- Carries the shutter blade of an evaporation cell and turns it through 80° by hand, from a rotary feedthrough under the source vessel.
- Datum: the feedthrough's sealing face; distances count into the vessel. The shaft's axis lies 58 mm from the cell's axis and parallel to it, 10° from upright.
- Outside the face, the feedthrough's hub has a blind bore of 5 mm, from 4 to 20 mm behind it. Between hub and face the shaft passes an eye of 8 mm.
- The blade's tab is 12 mm wide and lies against the shaft from 230 mm on, its near face 1.5 mm off the axis. It has two 2.4 mm holes, at 236 and 248 mm.
- The blade's disc swings at 258 mm, about 7 mm over the crucible's rim. The blade weighs 41 g, centred about 40 mm off the axis, and must not slip round.
- Ultra-high vacuum, baked at 150 °C: no trapped air, no lubricant.
- Ten a year.

The shaft has to hold a light blade at the end of a long reach and turn it without slip. I make it from 304L bar ground to 5 mm, which fits the hub directly. It is 274 mm long: 20 mm behind the face and 254 mm inside. A knurl grips in the hub, so no screw is needed there. A plain 5 mm bar would have no interference in the 5 mm bore and would slip, so the last 18 mm have a straight knurl, raised to 5.1 mm: its crests bite 0.05 mm into the bore all round. Its 26 grooves run 2 mm out of the hub, so they also let the air out of the blind bore.

With the lean, the blade's weight gives at most 0.4 × 40 + 0.07 × 258 = 34 N mm. Over the crucible, 58 mm away, the blade sinks by less than 58 × 34 × 254 / (193,000 × 30.7) = 0.085 mm, against 7 mm of room.

At the tip a flat 1 mm deep and 25 mm long takes the blade's tab. It sets the blade's angle and stops it from turning on the shaft. Two M2 threads, 6 and 18 mm from the tip, hold the tab. The flat is 4 mm wide, so M2 leaves 1 mm on each side; M3 would leave half of that. The threads go right through, so no air stays shut in under a screw.

The part in OpenSCAD (millimetres):

```openscad
// Cell shutter shaft. z = 0 is the feedthrough's sealing face; the vessel lies toward -z, the hub toward +z.

$fn = 96;

CELL_L = 250;
BLADE_HOLES = [6, 18];
shaft = 5;
screw = 2;
CELL_REACH = CELL_L + 4;
HUB_Z = 20;
FLAT_DEPTH = 1;  // depth of the flat on the shaft
flat = 25;       // length of the flat
lead_in = 0.4;
KNURL_L = 18;       // straight knurl: 16 in the hub, 2 outside to let the air out
KNURL_D = 5.1;      // over its crests
KNURL_ROOT = 4.75;  // across the floors of its grooves
GROOVES = 26;       // pitch 0.6
eps = 0.01;

// Round bar standing on z = 0, chamfered at both ends
module sleeve(od, length, lead_in) {
    rotate_extrude()
        polygon([
            [0, 0],
            [od / 2 - lead_in, 0],
            [od / 2, lead_in],
            [od / 2, length - lead_in],
            [od / 2 - lead_in, length],
            [0, length]
        ]);
}

translate([0, 0, -CELL_REACH])
    difference() {
        union() {
            sleeve(shaft, CELL_REACH + HUB_Z, lead_in);
            translate([0, 0, CELL_REACH + HUB_Z - KNURL_L])
                sleeve(KNURL_D, KNURL_L, lead_in);
        }

        // grooves of the knurl, each cut by a cube's edge
        for (k = [0 : GROOVES - 1])
            rotate([0, 0, 360 * k / GROOVES])
                translate([KNURL_ROOT / 2, 0, CELL_REACH + HUB_Z - KNURL_L])
                    rotate([0, 0, -45])
                        cube([0.4, 0.4, KNURL_L + eps]);

        // flat for the blade
        translate([-shaft, shaft / 2 - FLAT_DEPTH, -eps])
            cube([2 * shaft, shaft, flat + eps]);

        // blade screws
        for (z = BLADE_HOLES)
            translate([0, 0, z])
                rotate([90, 0, 0])
                    cylinder(d = screw, h = 2 * shaft, center = true);
    }
```
